This bar carries a quadcopter's forward camera and two Wi-Fi antennas, on a deck that shakes slightly on dampers. Measure from the middle of its back at deck level, x across, y aft, z up. M2.5 deck screws come up at (±29.8, 3). The camera's axis is at z = 15.5; its body is 9 x 9 x 4 mm, with a barrel 8.5 mm in diameter and 4 mm long. Each antenna is 12 x 10.5 x 0.6 mm, needs a clear view forward and has a thin lead from behind. A bracket 28 mm wide fits underneath, up to z = 5.3, held by M1.6 screws at (±11, −3.5). The frame is overhead at z = 19, except for a 24 mm wide notch in the middle. Two hundred are wanted each year.

Fine pockets on several faces, 200 a year and no mould point to resin printing. Resin doesn't block the antennas either. It prints face up, so supports mark only the back.

The bar is 68 mm wide, 7 mm deep and 14.5 mm high, which leaves 4.5 mm below the frame for the deck's movement. Only the 16 mm lens boss rises higher, into the notch. The camera slides in from behind, into a 9.2 mm square pocket that leaves about 1.5 mm of wall at its corners. Its barrel ends flush with the front, and a 120° countersink keeps the rim out of the picture.

The antennas lie flush in 0.6 mm recesses, with 3 mm holes for their leads. Lugs behind the bar hold the deck screws' nuts in hexagonal pockets, so no spanner is needed. The gap underneath is 28.6 mm wide, for 0.3 mm of play on each side of the bracket. The M1.6 nuts drop in from above.

The part in FreeCAD (millimetres):

```python
"""Camera bar."""

import math

import FreeCAD as App
import Part
from FreeCAD import Vector

SIDES = (1, -1)  # left, right
M16_HOLE = 1.8
M25_HOLE = 2.7
NUT_FLATS = 5
LEAD_IN = 0.5
BAR_WIDE = 68
BAR_DEEP = 7
BAR_HIGH = 14.5
BAR_EDGE = 1
BRIDGE_WIDE, BRIDGE_HIGH = 28.6, 5.3  # the gap for the bracket underneath
LENS_Z, BOSS_D, BOSS_PROUD, LENS_D, LENS_RIM = 15.5, 16, 3, 8.5, 11
CAMERA_SIDE = 9
CAMERA_BARREL = 4
PRINT_PLAY = 0.2
RIB_X, RIB, GROOVE_X, GROOVE = 11, (2.5, 1), 13.3, (0.8, 0.5)  # beside the boss: width, and height or depth
ANTENNA_X, ANTENNA = 21, (12, 10.5, 0.6)
END_WINDOW_X, END_WINDOW = 30.3, (3.6, 10.5, 1.5)
COAX_X, COAX_Z, COAX_HOLE = 17.5, 10, 3
LUG_X, LUG_Y, LUG_D, LUG_HIGH, LUG_POCKET = 29.8, 3, 7.8, 2.5, 2.5  # each holds a nut
BRACKET_SCREW_X, BRACKET_SCREW_Y = 11, -3.5
BRACKET_NUT_Z = BRIDGE_HIGH + 1.4
BRACKET_POCKET = 3.3


def both(points):
    """Each point and, off the centre line, its twin on the right."""
    return [(s * x, *rest) for x, *rest in points for s in (SIDES if x else (1,))]


def hexagon(flats, x, y, z, high):
    """Upright hexagonal prism with a corner on +x."""
    r = flats / 2 / math.cos(math.radians(30))
    corners = [
        Vector(x + r * math.cos(math.radians(60 * i)), y + r * math.sin(math.radians(60 * i)), z)
        for i in range(6)
    ]
    return Part.Face(Part.makePolygon(corners + corners[:1])).extrude(Vector(0, 0, high))


def window(x, z, wide, high, deep):
    """Pocket in the front face, with rounded corners."""
    box = Part.makeBox(wide, deep, high, Vector(x - wide / 2, -BAR_DEEP, z - high / 2))
    return box.makeFillet(0.5, [e for e in box.Edges if e.BoundBox.YLength > deep / 2])


nose = BAR_DEEP + BOSS_PROUD
bar = Part.makeBox(BAR_WIDE, BAR_DEEP, BAR_HIGH, Vector(-BAR_WIDE / 2, -BAR_DEEP, 0))
bar = bar.makeFillet(BAR_EDGE, [e for e in bar.Edges if e.CenterOfMass.y < -0.01])

# lens boss
r = BOSS_D / 2
left, right = Vector(-r, 0, LENS_Z), Vector(r, 0, LENS_Z)
low_left, low_right = Vector(-r, 0, BRIDGE_HIGH), Vector(r, 0, BRIDGE_HIGH)
boss = Part.Face(Part.Wire([
    Part.Arc(right, Vector(0, 0, LENS_Z + r), left).toShape(),
    Part.LineSegment(left, low_left).toShape(),
    Part.LineSegment(low_left, low_right).toShape(),
    Part.LineSegment(low_right, right).toShape(),
])).extrude(Vector(0, -BAR_DEEP, 0))

low_z = LENS_Z - 2 * BAR_EDGE
left, right = Vector(-r, -BAR_DEEP, LENS_Z), Vector(r, -BAR_DEEP, LENS_Z)
low_left, low_right = Vector(-r, -BAR_DEEP, low_z), Vector(r, -BAR_DEEP, low_z)
boss_front = Part.Face(Part.Wire([
    Part.Arc(right, Vector(0, -BAR_DEEP, LENS_Z + r), left).toShape(),
    Part.LineSegment(left, low_left).toShape(),
    Part.Arc(low_left, Vector(0, -BAR_DEEP, low_z - r), low_right).toShape(),
    Part.LineSegment(low_right, right).toShape(),
])).extrude(Vector(0, -BOSS_PROUD, 0))
boss_front = boss_front.makeFillet(
    BAR_EDGE, [e for e in boss_front.Edges if e.CenterOfMass.y < -nose + 0.01]
)
bar = bar.fuse([boss, boss_front]).removeSplitter()

wide, high = RIB
bar = bar.fuse([
    Part.makeBox(wide, 2 * high, BAR_HIGH - BAR_EDGE, Vector(x - wide / 2, -BAR_DEEP - high, 0))
    for x, in both([(RIB_X,)])
]).removeSplitter()
wide, high = GROOVE
bar = bar.cut([
    Part.makeBox(wide, 2 * high, BAR_HIGH, Vector(x - wide / 2, -BAR_DEEP - high, 0))
    for x, in both([(GROOVE_X,)])
])
bar = bar.cut(Part.makeBox(BRIDGE_WIDE, 2 * nose, BRIDGE_HIGH, Vector(-BRIDGE_WIDE / 2, -nose, 0)))

# lugs for the deck screws
lugs = both([(LUG_X, LUG_Y)])
bar = bar.fuse([
    Part.makeCylinder(LUG_D / 2, LUG_HIGH + LUG_POCKET, Vector(x, y, 0)) for x, y in lugs
]).removeSplitter()
bar = bar.cut([hexagon(NUT_FLATS + PRINT_PLAY, x, y, LUG_HIGH, LUG_POCKET) for x, y in lugs])

# the camera goes in from behind
side = CAMERA_SIDE + PRINT_PLAY
deep = nose - CAMERA_BARREL
bar = bar.cut(Part.makeBox(side, deep, side, Vector(-side / 2, -deep, LENS_Z - side / 2))).removeSplitter()
bar = bar.makeChamfer(
    LEAD_IN,
    [e for e in bar.Edges if abs(e.CenterOfMass.y) < 0.001 and abs(e.Length - side) < 0.001],
)
lens, inward = Vector(0, -nose, LENS_Z), Vector(0, 1, 0)
bar = bar.cut([
    Part.makeCylinder((LENS_D + PRINT_PLAY) / 2, nose, lens, inward),
    Part.makeCone(LENS_RIM / 2, 0, LENS_RIM / 2 / math.tan(math.radians(120 / 2)), lens, inward),
])

for x, (wide, high, deep), play in ((ANTENNA_X, ANTENNA, PRINT_PLAY), (END_WINDOW_X, END_WINDOW, 0)):
    bar = bar.cut([
        window(px, pz, wide + play, high + play, deep) for px, pz in both([(x, BAR_HIGH / 2)])
    ])
bar = bar.cut([
    Part.makeCylinder(COAX_HOLE / 2, BAR_DEEP, Vector(x, -BAR_DEEP, z), inward)
    for x, z in both([(COAX_X, COAX_Z)])
])
bar = bar.cut([Part.makeCylinder(M25_HOLE / 2, BAR_HIGH, Vector(x, y, 0)) for x, y in lugs])
screws = both([(BRACKET_SCREW_X, BRACKET_SCREW_Y)])
bar = bar.cut([Part.makeCylinder(M16_HOLE / 2, BAR_HIGH, Vector(x, y, 0)) for x, y in screws])
bar = bar.cut([hexagon(BRACKET_POCKET, x, y, BRACKET_NUT_Z, BAR_HIGH) for x, y in screws])

result = bar.removeSplitter()
Part.show(result)
```
